This member ties the two sides of a bench glove box together along an edge where two panes meet at right angles. The same piece serves at the bottom front and the top rear.

Measure from its outer edge and its middle. Corner blocks 20 mm square stand at each end, 850 mm apart, and must finish flush with it. Each pushes in a leg 17.1 mm square and 18 mm long. Each pane in its rubber edging is 6.6 mm thick and should be squeezed to 6. Its mid-plane lies 4.5 mm inside the outer face, its edging starts 20 mm from the outer edge, and it needs 10 mm of cover. At the ends the cover must meet that of the crossing members without a gap.

At the bottom it carries about 60 N of floor load, spread, with the bench 5 mm below. It also earths both panes. Make 600 a year.

The section is the same from end to end and has to conduct, so it is an aluminium extrusion in 6063-T6, sawn to 850 mm.

A 20 mm outside, flush with the blocks, and a 17 mm bore that grips their legs leave a 1.5 mm wall. That is enough: the tube alone has a section modulus of about 637 mm³, so 60 N spread over 850 mm gives 60 x 850 / 8 / 637, or 10 MPa, and about 1 mm of sag.

Each pane gets a groove 6 mm wide, starting 1.5 mm from the outer face, between two lips 10 mm deep and 1.5 mm thick. One lip runs on from the outer wall, so the outside stays flat. The lips are mitred at 45° at both ends to meet those of the crossing bars. The outer edge is rounded to 1.5 mm. There are no holes, so the bar fits either way round.

The model, in FreeCAD:

```python
"""Long bar."""

import FreeCAD as App
import Part
from FreeCAD import Vector

WIDTH = 890
TUBE, WALL, LIP, GROOVE, EDGE_R = 20, 1.5, 10, 6, 1.5


def clear(span):
    """The length of the bar between two square corners."""
    return span - 2 * TUBE


def outline(length, inset=0):
    """A bar's tube: the outer edge at the origin, the first flank along y."""
    side = TUBE - 2 * inset
    return Part.makeBox(length, side, side, Vector(-length / 2, inset, inset))


length = clear(WIDTH)

piece = outline(length)
outer_edge = [e for e in piece.Edges
              if abs(e.CenterOfMass.y) < 1e-6 and abs(e.CenterOfMass.z) < 1e-6]
piece = piece.makeFillet(EDGE_R, outer_edge)
piece = piece.cut(outline(length, WALL))

# a groove between two square corners
end = length / 2 - LIP
profile = [(-length / 2, TUBE), (length / 2, TUBE), (end, TUBE + LIP), (-end, TUBE + LIP)]
profile.append(profile[0])
lips = []
for offset in (0, WALL + GROOVE):
    first = Part.Face(Part.makePolygon([Vector(x, y, offset) for x, y in profile]))
    lips.append(first.extrude(Vector(0, 0, WALL)))
    second = Part.Face(Part.makePolygon([Vector(x, offset, z) for x, z in profile]))
    lips.append(second.extrude(Vector(0, WALL, 0)))

result = piece.multiFuse(lips).removeSplitter()
Part.show(result)
```
